- Job: turn a piston's 12 mm stroke into 5 mm of travel on two gripper jaws, pushing them apart and pulling them together.
- Heights from the cylinder's roof, jaws open; the part then moves 12 down.
- Piston: 14 mm seat with its floor at -7; an M6 screw reaches 13.4 beyond it. A guide ring at -6.55 centres the piston in the cylinder.
- Body: rod bore 14.2 with a seal for a 14 mm rod, from 0 to 4.5. Above it lies a well 42 x 16, floor at 4.5. A cross slot 6 wide, flat over 27, is free for guiding.
- Lid: underside at 25.6.
- Jaws: from height 8.04 to 25.2. Their inner faces slope 5 in 12, 7 from the axis at the top and wider below. Each has a T-slot: neck 5 wide and 3.5 deep, then a chamber 10.4 wide and 4 deep, corners R0.8.
- Load: 1,150 N along the axis; up to 1,800 N sideways if one jaw meets the part first.
- 800 a year, greased.

The head has to stay off the well's floor at the bottom of its stroke and under the lid at the top. I make it 8.2 high, from 17 to 25.2, which leaves 0.5 and 0.4 mm.

Each flank carries a hook 10 wide on a neck of 4. At the bottom of the stroke only 5.2 mm of its height is still in the jaw, about 47 mm². With one jaw taking everything, 1,800 N sideways is 1,950 N square to the slope, and 1,950 / 47 = 41 MPa, so the part is 16MnCr5, case-hardened and ground.

Two ribs, 5.94 thick and 27 over their ends, run in the cross slot. They bear on 79 mm², so 1,800 N gives 23 MPa. A single jaw's load acts off the axis and also tilts the part; the piston's guide ring, 28 mm below the middle of the ribs, holds against that, and the two together keep the rod off its bore.

The rod is turned to 13.95 and the head milled from both sides. A relief 1.2 wide under the head lets the grinding wheel run out. The hooks' edges are chamfered 0.8 to clear the corners of the jaws' chambers.

CAD program (CadQuery, mm):

```python
"""Wedge, jaws open. Z runs up the rod to the head, X along the jaws' travel; the cylinder's roof lies at z = 27."""

from math import atan, cos, radians, tan
import cadquery as cq

M6 = (6, 1, 5)
DRILL_POINT = 140
FLAT = 180
EDGE = 0.3  # lead-in of the hole
LEAD = 0.5  # lead-in of the ribs and the rod
JAW_STROKE, PISTON_STROKE = 5, 12
SLOPE = JAW_STROKE / PISTON_STROKE
RAMP = atan(SLOPE)
RIB_W, RIB_L, RIB_PLAY = 6, 27, 0.06  # the slot's flanks are flat for the ribs' whole length
ROD = 14
BORE_TOP = 27
ROD_PLAY = 0.05
ROD_SEAT = 7  # deep, so that the rod is long enough to enter its bore before the hooks meet the jaws
WEDGE_Z, WEDGE_TOP, CORE_W, HOOK_W, NECK_W = 44, 52.2, 14.4, 10, 4
RAMP_X = 7  # the jaw's slanted end at the wedge's top
LIP_T, HOOK_T = 3.5, 4  # square to the ramp
HOOK_PLAY = 0.06
CORE_GAP = 0.5
HOOK_TIP, NECK_R = 0.8, 0.5  # the hook's blunted tip, and the radius at the roots of necks and ribs
HOOK_R = 0.8  # in the corners of the hook's chamber; the hook is chamfered by as much
ROD_Z = BORE_TOP - ROD_SEAT
ROD_THREAD, ROD_DRILL = 15, 18
RELIEF_D, RELIEF_W = 13.4, 1.2  # run-out of the grinding wheel under the head


def ramp_x(z, depth=0.0):
    """X at height z of the slanted plane that lies depth behind the right jaw's inner end."""
    return RAMP_X + (WEDGE_TOP - z) * SLOPE + depth / cos(RAMP)


def ramp_band(near, far, low, high):
    """Corners (x, z) of the strip between two slanted planes."""
    return [(ramp_x(low, near), low), (ramp_x(low, far), low), (ramp_x(high, far), high), (ramp_x(high, near), high)]


def ramp_section(depth, y=0.0, z=WEDGE_TOP):
    """A plane square to the ramp, about a point that lies depth behind the right jaw's inner end."""
    return cq.Plane((ramp_x(z, depth), y, z), (1, 0, SLOPE), (-SLOPE, 0, 1))


height, inner, back = WEDGE_TOP - WEDGE_Z, LIP_T + HOOK_PLAY / 2, LIP_T + HOOK_T - HOOK_PLAY / 2

# Hook: a slanted bar with chamfered edges, cut to the head's height and blunted at its tip
bar = cq.Sketch().rect(back - inner, HOOK_W).vertices().chamfer(HOOK_R).reset()
head = cq.Workplane(origin=(0, 0, WEDGE_Z)).box(
    2 * ramp_x(WEDGE_Z + HOOK_TIP, back), CORE_W, height, centered=(True, True, False)
)
hook = cq.Workplane(ramp_section((inner + back) / 2)).placeSketch(bar).extrude(2 * height, both=True).intersect(head)

# Its neck, and half of the A-shaped core
neck = (
    cq.Workplane("XZ")
    .polyline(ramp_band(-CORE_GAP, inner, WEDGE_Z, WEDGE_TOP))
    .close()
    .extrude(NECK_W / 2, both=True)
)
core = (
    cq.Workplane("XZ")
    .polyline([(0, WEDGE_Z), *[(ramp_x(z, -CORE_GAP), z) for z in (WEDGE_Z, WEDGE_TOP)], (0, WEDGE_TOP)])
    .close()
    .extrude(CORE_W / 2, both=True)
)
wedge = hook.union(neck).union(core).mirror("YZ", union=True)

# Guide ribs, which pass between the jaws
rib = cq.Sketch().rect(RIB_W - RIB_PLAY, height).vertices().chamfer(LEAD).reset()
ribs = cq.Workplane("XZ", origin=(0, 0, WEDGE_Z + height / 2)).placeSketch(rib).extrude(RIB_L / 2, both=True)
wedge = (
    wedge.union(ribs)
    .edges()
    .filter(
        lambda e: WEDGE_Z + 1 < e.Center().z < WEDGE_TOP - 1 and abs(abs(e.Center().y) - NECK_W / 2) < 0.01
    )
    .fillet(NECK_R)
    .edges("|Z")
    .filter(lambda e: abs(e.Center().x) < RIB_W and abs(abs(e.Center().y) - CORE_W / 2) < 0.01)
    .fillet(NECK_R)
)

# Rod, tapped for the piston screw
rod = cq.Workplane(origin=(0, 0, ROD_Z)).circle((ROD - ROD_PLAY) / 2).extrude(WEDGE_Z - RELIEF_W - ROD_Z)
relief = cq.Workplane(origin=(0, 0, ROD_Z)).circle(RELIEF_D / 2).extrude(WEDGE_Z - ROD_Z)
thread_r, drill_r = M6[0] / 2, M6[2] / 2
tapped_hole = (
    cq.Workplane("XZ", origin=(0, 0, ROD_Z))
    .polyline(
        [
            (0, 0),
            (thread_r + EDGE, 0),
            (thread_r, EDGE),
            (thread_r, ROD_THREAD),
            (drill_r, ROD_THREAD),
            (drill_r, ROD_DRILL),
            (0, ROD_DRILL + drill_r * tan(radians(FLAT - DRILL_POINT) / 2)),
        ]
    )
    .close()
    .revolve(360, (0, 0), (0, 1))
)
wedge = wedge.union(rod.union(relief)).faces("<Z").edges().chamfer(LEAD).cut(tapped_hole)

result = wedge
```
